Under a robot arm's hood, a circuit board, a connector block and the service panel all need a carrier on top of the elbow motor. We need 1,500 a year.

Origin: centre of the motor cap's top face, 76.5 across; X forward, Z up, mm.

- Cap: M3 threads at (28, ±10). Keep the space within 24 of the X axis free behind x = 21, for cables and their holder.
- Board, 54 × 46, upright on the +Y side, parts facing inward: holes at x −9.5 and 24, z 20.5 and 57.5.
- Connector block, 44 × 22 × 12, upright on the −Y side, facing inward: M3 threads at x 13, z 23.5 and 54.5.
- Panel: two legs, 69 apart over their outsides, with M3 threads at x −1 and 32, z 67.

The hood leaves ±40 in Y, and a motor stands at x = 49. The load is 0.4 kg at 2 g. A key must reach the board's screws.

Two upright walls facing each other, joined by a floor, carry everything: a U of 1.5 mm DC01, laser-cut, bent twice and zinc plated. The load is only 0.4 × 20 = 8 N, so thin sheet is enough.

The walls are 72 mm high and 55.5 wide, 1.5 more than the board. Their inner faces are 69 apart, so the panel's legs slide in between and are screwed from outside. At ±36 outside they leave 4 mm to the hood.

The floor is cut out behind x = 21 over a width of 48. That clears the cables, and the strip in front keeps the two 3.4 mm holes for the cap's threads. The +Y wall has four 4.2 mm holes for clinched standoffs, which hold the board off the metal. M3 standoffs of this kind need about 6 mm from their middle to the wall's edge. A wall only as wide as the board would leave the rear two 4.5: the edge would bulge and grip them poorly. So both walls reach 1.5 mm further back than the board, to x = −15.5; the hood leaves room for that. The −Y wall has two holes for the block and four of 5 mm opposite the board's screws: the key goes in through these.

The part in CadQuery (millimetres):

```python
"""Junction bracket."""

import cadquery as cq

CLEAR = {3: 3.4, 4: 4.5, 5: 5.5, 10: 12}
STANDOFF_D = 4.2
ELBOW_GEAR_DEPTH = 25.5
MOTOR_PILOT_H = 3
CAP_TOP = 64
ELBOW_BOSS_TOP = ELBOW_GEAR_DEPTH - MOTOR_PILOT_H
RECESS_Z = 170
SERVICE_PLAY = 0.5
SERVICE_SCREW_X, SERVICE_SCREW_DROP = (-1, 32), 16
JUNCTION_SCREWS, JUNCTION_HALF, JUNCTION_X, JUNCTION_H = [(28, -10), (28, 10)], 36, (-15.5, 40), 72  # the walls end 6 behind the middles of the rear standoffs
JUNCTION_T, JUNCTION_NOTCH, JUNCTION_MID = 1.5, (21, 24), (13, 39)
JUNCTION_HOLES = [(x, y) for x in (-22.5, 11) for y in (-18.5, 18.5)]
POWER_BLOCK_SCREWS = [(0, -15.5), (0, 15.5)]
KEY_HOLE = 5

SERVICE_Z = RECESS_Z - SERVICE_PLAY
WALL_SCREW_Z = SERVICE_Z - SERVICE_SCREW_DROP - ELBOW_BOSS_TOP - CAP_TOP


def trough(half, z0, r):
    """A block as long as the bracket, from z0 to the top of the walls, with its lower long edges rounded."""
    return (
        cq.Workplane("XY", origin=(sum(JUNCTION_X) / 2, 0, z0))
        .box(JUNCTION_X[1] - JUNCTION_X[0], 2 * half, JUNCTION_H - z0, centered=(True, True, False))
        .edges("|X and <Z")
        .fillet(r)
    )


def wall_holes(d, points, y, depth=JUNCTION_T):
    """Pins for holes around the middle of a side wall, from y towards -Y."""
    return (
        cq.Workplane("XZ", origin=(JUNCTION_MID[0], y, JUNCTION_MID[1]))
        .pushPoints(points)
        .circle(d / 2)
        .extrude(depth)
    )


notch = (
    cq.Workplane("XY", origin=(JUNCTION_NOTCH[0] - 30, 0, 0))
    .rect(60, 2 * JUNCTION_NOTCH[1])
    .extrude(JUNCTION_T)
    .edges("|Z")
    .fillet(4)
)
floor_screws = cq.Workplane("XY").pushPoints(JUNCTION_SCREWS).circle(CLEAR[3] / 2).extrude(JUNCTION_T)
service_screws = (
    cq.Workplane("XZ", origin=(0, JUNCTION_HALF, WALL_SCREW_Z))
    .pushPoints([(x, 0) for x in SERVICE_SCREW_X])
    .circle(CLEAR[3] / 2)
    .extrude(2 * JUNCTION_HALF)
)
BLOCK_WALL_Y = JUNCTION_T - JUNCTION_HALF

bracket = (
    trough(JUNCTION_HALF, 0, 2 * JUNCTION_T)
    .cut(trough(JUNCTION_HALF - JUNCTION_T, JUNCTION_T, JUNCTION_T))
    .cut(notch)
    .cut(floor_screws)
    .cut(wall_holes(STANDOFF_D, JUNCTION_HOLES, JUNCTION_HALF))
    .cut(wall_holes(CLEAR[3], POWER_BLOCK_SCREWS, BLOCK_WALL_Y))
    .cut(wall_holes(KEY_HOLE, JUNCTION_HOLES, BLOCK_WALL_Y))  # the key reaches the board's screws through these
    .cut(service_screws)
)

result = bracket
```
